A tracked pump robot has two upright steel frames, one beside each track. This part ties them together inside the flooded cage.

- The frames' inner faces are 512 mm apart, parallel and vertical. The part is joined permanently to both.
- One of the three also carries the pump's cradle, an upright 20 mm steel plate that stands along its top and needs a flat seat.
- Two of them rest on the cage's flat floor.
- Worst load: the whole 4.1 kN weight stands on one track, whose centre is 114 mm outside the frame's inner face. That bends the part's end with 470 N m.
- It lives in muddy water. No water may collect inside it.
- 180 a year, without special tooling.

The part has to resist bending and offer flat faces above and below, so I take square tube, 40 x 40 x 3 mm in S235, sawn to 512 mm. Round tube would give the cradle plate and the floor only a line to sit on.

With its rounded corners the section modulus is about 4,660 mm³, so 470 N m gives 101 MPa at the end. That is under half the yield of S235 even if one tube takes the entire moment.

The ends are cut square and welded to the frames, which close the tube. On the two that rest on the floor, the lower edge of each end can't be reached, because the floor runs from frame to frame. These two are therefore also welded to the floor along both sides, without a break and into the end welds, and the floor is welded to the frames from below, right across under the tube. A 6 mm hole through both side walls at mid-length lets the hot air out during welding. Both openings are welded shut last, so that no water gets in. The 3 mm wall takes a fillet weld without burning through.

The part in build123d (millimetres):

```python
"""Cross member."""

from build123d import *

FRAME_Y = 268
FRAME_T = 12
FRAME_IN = FRAME_Y - FRAME_T
TUBE, TUBE_WALL, TUBE_R, VENT_D = 40, 3, 6, 6

with BuildPart() as tube:
    with BuildSketch():
        RectangleRounded(TUBE, TUBE, TUBE_R)
        RectangleRounded(TUBE - 2 * TUBE_WALL, TUBE - 2 * TUBE_WALL, TUBE_R - TUBE_WALL, mode=Mode.SUBTRACT)
    extrude(amount=FRAME_IN, both=True)
    with Locations(Rot(0, 90, 0)):  # vents the tube for welding; a last weld closes it
        Hole(VENT_D / 2)

result = tube.part
```
